Needed: 100,000 a year of the cover that closes the underside of a palm-size drone and carries its video board. Sizes in mm from the body's middle, y to the nose, z to the belly.

- The frame is 35.4 wide and meets the cover at z 7, or 4.4 at the nose. Its side walls are 1.2 thick at z 7. Its bosses for 1.4 x 5 screws with 2.7 heads stand at (±14.8, 25.8) and (±14.8, -20.8), tops at z 7.
- Video board: 19.1 wide, y -11.8 to 26.2, z 7.8 to 8.6, with notches to x ±9.1 at y 17.6. Parts 2 high face the cover. It gives off 0.8 W and must fit without screws.
- The battery slides along y above it, 25 wide with its face at z 6.8, and needs guiding.
- The battery's latch has a barb 7.4 wide, rear face at y -20.8, tip at z 11.6, on a tongue at z 11. Hold it.
- Four leads leave the video board at y 3.9 to 8.1 and cross to the frame's +x side at z 9.5. Leave them a way through.
- The nose panel, 24 wide and 16 high with 3.4 corners, is centred on the y axis and starts at y 30.3.
- The tail cap's front edge is at y -25.9 in the middle, curves back to -29.2 at x ±8.5, and lies at -26.8 from x ±11.6 outward.
- The ground is at z 17.8.

The board, the battery and four screws all bear on this cover, so its inside does most of the work. It is an ABS injection moulding with a 1 mm wall. The screws sit in 3.1 mm wells whose floors are at z 8, so the heads lie sunk and 4 mm of each screw reaches the boss.

Four hooks 4.6 mm wide snap over the board's edges with 0.4 mm barbs, and seats and end stops fix its height and length. A window in the wall beside each hook lets the mould form the barb without a slide; the faces where its halves shut there lean 3°, and the hook's inner face 0.6°.

Heat leaves by twenty 1.4 mm holes at 3.4 mm pitch, centred at y 17.9. Ribs down both sides end at z 7, which is 0.2 mm off the battery, and their rear ends are cut back to lead it in. A ledge at y -21.1 stops the latch barb with 0.3 mm of play. Behind the vents are a round port and four short slots.

The model, in CadQuery:

```python
"""Belly cover."""

import math
import cadquery as cq

WALL, RIB, DRAFT = 1.0, 0.9, 0.6
SIDES = (1, -1)
SHUT_OFF = 3  # the lean of faces where a mould's halves shut on each other
LEAN = math.tan(math.radians(DRAFT))
HALF_HEIGHT, CROWN_DROP, CREASE_X, CHAMFER = 13.2, 1.1, 14, 0.72
HALF_WIDTH, WAIST = 17.7, 0.7
NOSE_Y, NOSE_BOW, NOSE_CORNER = 33.8, 2.2, 1.07
TAIL_Y = -26.8
SPINE = [(-31, 0.75), (-15, 0.17), (0, 0), (12, 0.15)]  # y, fall of the crown
BROW = [(10, 0.75), (5.5, 1.35), (2.3, 2.8)]  # behind the nose, fall of the crown
PARTING = 3.5
CHEEK = 4.4
BELLY_SEAM = [(26.8, 7), (28, CHEEK)]  # y, z
BELLY_Z = BELLY_SEAM[0][1]
SCALLOP_Y, SCALLOP_X, SCALLOP_TIP, SCALLOP_FOOT = -25.9, 8.5, -29.2, 11.6
GAP = 0.1
FRAME_WALL = 1.35
LEAD_IN = 0.8
CHUTE_L = 9
CLEARANCE_D = 1.6
WELLS = [(s * 14.8, y) for y in (25.8, -20.8) for s in SIDES]
WELL_D = 3.1
VENT_D, VENT_PITCH, VENT_Y = 1.4, 3.4, 17.9
HOOK_W, HOOK_WINDOW, HOOKS = 4.6, 2.1, [(9.15, 17.6), (9.6, -7.7)]  # inner face, y
HOOK_BARB, HOOK_PLAY, SEAT_W = 0.4, 0.05, 1.2
PORT_D, PORT_Y, PORT_SLOT_X, PORT_SLOT_PITCH, PORT_SLOT = 2.8, -9.3, 4.8, 2.9, (3.1, 1.3)
PANEL_W = 24
PANEL_H = 16
PANEL_R = 3.4
BOX_Z = (-4.7, 6.8)
LID_X = 12.5
TONGUE_X = 3.7
TONGUE_Z = (9.9, 11)
BARB_Y = -20.8
LATCH_PLAY = 0.3
BOARD_T = 0.8
VIDEO_Z, VIDEO_X, VIDEO_Y = 7.8, HOOKS[1][0] - HOOK_PLAY, (-11.8, 26.2)
LINK_Y = 6


def block(x, y, z, taper=0):
    """A block between two values on each axis; with taper it narrows from its root z[0] to its tip z[1]."""
    return (
        cq.Workplane(origin=(sum(x) / 2, sum(y) / 2, z[0]))
        .rect(abs(x[1] - x[0]), abs(y[1] - y[0]))
        .extrude(z[1] - z[0], taper=taper)
    )


def wedge(x, y, z, drafts=(DRAFT, DRAFT)):
    """A block that narrows from its root z[0] to its tip z[1]: its two x sides by their drafts, its y sides as a shut-off does."""
    def outline(span, angles):
        low, high = (abs(z[1] - z[0]) * math.tan(math.radians(angle)) for angle in angles)
        return [(span[0], z[0]), (span[1], z[0]), (span[1] - high, z[1]), (span[0] + low, z[1])]
    return prism("YZ", outline(y, (SHUT_OFF, SHUT_OFF)), x).intersect(
        prism("XZ", outline(x, drafts), (-y[1], -y[0]))
    )


def post(at, d, z, taper=0):
    """A round post from its root z[0] to its tip z[1]."""
    return cq.Workplane(origin=(at[0], at[1], z[0])).circle(d / 2).extrude(z[1] - z[0], taper=taper)


def prism(plane, points, span):
    """A polygon on a plane, drawn out between two distances from it."""
    return (
        cq.Workplane(plane)
        .workplane(offset=min(span))
        .polyline(points)
        .close()
        .extrude(abs(span[1] - span[0]))
    )


def about(middle, width):
    return middle - width / 2, middle + width / 2


def both(shape):
    return shape.mirror("YZ", union=True)


def half_width(y):
    return HALF_WIDTH - WAIST * (y / TAIL_Y) ** 2


def skin_profile(x, height, nose):
    """The body's outline along its length, at one x."""
    crown = [(y, height - fall) for y, fall in SPINE] + [(nose - back * height / HALF_HEIGHT, height - fall * height / HALF_HEIGHT) for back, fall in BROW]
    upper = crown + [(nose - 0.45, height * 0.58), (nose - 0.1, height * 0.3)]
    points = upper + [(nose, 0)] + [(y, -z) for y, z in upper[::-1]]
    return cq.Workplane("YZ", origin=(x, 0, 0)).spline(points).close().val()


def side_outline(z, inset):
    x = lambda y: half_width(y) - inset - LEAN * abs(z - PARTING)
    return (
        cq.Workplane(origin=(0, 0, z))
        .moveTo(-x(40), -40)
        .lineTo(x(40), -40)
        .threePointArc((x(0), 0), (x(40), 40))
        .lineTo(-x(40), 40)
        .threePointArc((-x(0), 0), (-x(40), -40))
        .close()
        .val()
    )


def skin(inset=0):
    """The body's outer shape, or that shape so much smaller all round: crowned faces, a chamfer along each edge, bowed sides."""
    crease, flank = CREASE_X - 0.35 * inset, 4.6
    height = lambda x: HALF_HEIGHT - inset - CROWN_DROP * (x / CREASE_X) ** 2
    nose = lambda x: NOSE_Y - inset - NOSE_BOW * (x / CREASE_X) ** 2
    body = cq.Workplane(obj=cq.Solid.makeLoft(
        [skin_profile(x, height(x), nose(x)) for x in (-crease, -crease / 2, 0, crease / 2, crease)]
    ))
    for s in SIDES:
        body = body.union(cq.Workplane(obj=cq.Solid.makeLoft(
            [skin_profile(s * crease, height(crease), nose(crease)),
             skin_profile(s * (crease + flank), height(crease) - CHAMFER * flank, nose(crease) - NOSE_CORNER * flank)],
            True,
        )))
    sides = cq.Solid.makeLoft([side_outline(z, inset) for z in (-16, PARTING, 16)], True)
    return body.intersect(cq.Workplane(obj=sides))


def beyond_seam(seam, reach=60):
    """All that lies on the cover's side of its seam."""
    return prism("YZ", [(-reach, seam[0][1]), *seam, (reach, seam[-1][1]), (reach, reach), (-reach, reach)], (-reach, reach))


def behind_scallop(shift=0):
    """All that lies behind the cover's scalloped rear edge."""
    tip, edge = SCALLOP_TIP + shift, TAIL_Y + shift
    return (
        cq.Workplane()
        .moveTo(-SCALLOP_X, tip)
        .threePointArc((0, SCALLOP_Y + shift), (SCALLOP_X, tip))
        .lineTo(SCALLOP_X + 0.6, tip)
        .lineTo(SCALLOP_FOOT, edge)
        .lineTo(25, edge)
        .lineTo(25, -45)
        .lineTo(-25, -45)
        .lineTo(-25, edge)
        .lineTo(-SCALLOP_FOOT, edge)
        .lineTo(-SCALLOP_X - 0.6, tip)
        .close()
        .extrude(20, both=True)
    )


def panel_outline(grow, y):
    """The nose panel's outline, drawn out between two values of y."""
    return (
        cq.Workplane("XZ", origin=(0, y[0], 0))
        .rect(PANEL_W + 2 * grow, PANEL_H + 2 * grow)
        .extrude(y[0] - y[1])
        .edges("|Y")
        .fillet(PANEL_R + grow)
    )


def cover_fittings():
    """What the cover has inside: the ledge that a battery latch catches behind, and tabs that locate the cover in the frame."""
    root, catch = HALF_HEIGHT, TONGUE_Z[1] + GAP
    fittings = [prism("YZ", [(BARB_Y - 3.4, root), (BARB_Y - 3.4, 12), (BARB_Y - 1.3, catch), (BARB_Y - LATCH_PLAY, catch), (BARB_Y - LATCH_PLAY, root)], about(0, 2 * TONGUE_X))]
    for y in (-14, 14):
        face = half_width(abs(y) + 1.5) - FRAME_WALL - GAP
        fittings.append(both(block((face - WALL - 0.1, face), about(y, 3), (root, BELLY_Z - 1), DRAFT)))
        fittings.append(both(block((face - 0.5, HALF_WIDTH), about(y, 2.6), (root, BELLY_Z), DRAFT)))
    return fittings


def cover_shell(seam, fittings):
    """A cover's wall, with its fittings cut to lie inside it."""
    inside = fittings[0]
    for fitting in fittings[1:]:
        inside = inside.union(fitting)
    inside = inside.intersect(skin(WALL / 2))
    return (
        skin()
        .cut(skin(WALL))
        .intersect(beyond_seam(seam))
        .cut(behind_scallop(GAP))
        .cut(panel_outline(GAP, (29, 40)))
        .union(inside)
    )


def hook_window(face, y):
    return wedge((face - HOOK_WINDOW, face), about(y, HOOK_W), (HALF_HEIGHT, VIDEO_Z - GAP), (SHUT_OFF, DRAFT))


def well(at):
    return post(at, WELL_D + 0.1, (HALF_HEIGHT, BELLY_Z + WALL), DRAFT)


def guide_rib(y):
    """Its rear end is cut back to lead the battery in."""
    edge = BOX_Z[1] + 0.2
    return block((LID_X - 0.8, LID_X + 0.3), y, (HALF_HEIGHT, edge), DRAFT).cut(
        prism("YZ", [(y[0], edge), (y[0] + 3 * LEAD_IN, edge), (y[0], edge + 1.5 * LEAD_IN)], (0, HALF_WIDTH))
    )


root = HALF_HEIGHT
fittings = cover_fittings() + [post(at, WELL_D + 2 * RIB + 0.1, (root, BELLY_Z), DRAFT) for at in WELLS]
for y in ((TAIL_Y + 0.6, LINK_Y - CHUTE_L / 2 + 1), (LINK_Y + CHUTE_L / 2 - 1, 24.5)):  # ribs that guide the battery
    fittings.append(both(guide_rib(y)))
for face, y in HOOKS:  # hooks for the video board
    fittings.append(both(wedge((face - 0.2, face + WALL - 0.05), about(y, HOOK_W), (root, BELLY_Z))))
for y, way in zip(VIDEO_Y, (-1, 1)):  # its seats and end stops
    fittings.append(both(block((VIDEO_X - SEAT_W, VIDEO_X), (y - way * 0.7, y + way * 1.2), (root, VIDEO_Z + BOARD_T))))
    fittings.append(both(block((VIDEO_X - SEAT_W, VIDEO_X), (y + way * 0.2, y + way * 1.2), (VIDEO_Z + BOARD_T, VIDEO_Z))))

part = cover_shell(BELLY_SEAM, fittings)
for face, y in HOOKS:
    barb = prism("XZ", [(face + 0.4, VIDEO_Z - GAP), (face - HOOK_BARB, VIDEO_Z - GAP), (face - HOOK_BARB, VIDEO_Z - 0.25), (face, BELLY_Z), (face + 0.4, BELLY_Z)], about(-y, HOOK_W - 0.7))
    part = part.union(both(barb)).cut(both(hook_window(face, y)))
for at in WELLS:
    part = part.cut(well(at)).cut(post(at, CLEARANCE_D, (BELLY_Z, root)))

vents = (
    cq.Workplane(origin=(0, VENT_Y, root + 1))
    .rarray(VENT_PITCH, VENT_PITCH, 4, 5)
    .circle(VENT_D / 2)
    .extrude(-4)
)
port = cq.Workplane(origin=(0, PORT_Y, root + 1)).circle(PORT_D / 2).extrude(-4)
port_slots = (
    cq.Workplane(origin=(0, PORT_Y - PORT_SLOT_PITCH / 2, root + 1))
    .rarray(2 * PORT_SLOT_X, PORT_SLOT_PITCH, 2, 2)
    .slot2D(*PORT_SLOT)
    .extrude(-4)
)

result = part.cut(vents).cut(port).cut(port_slots)
```
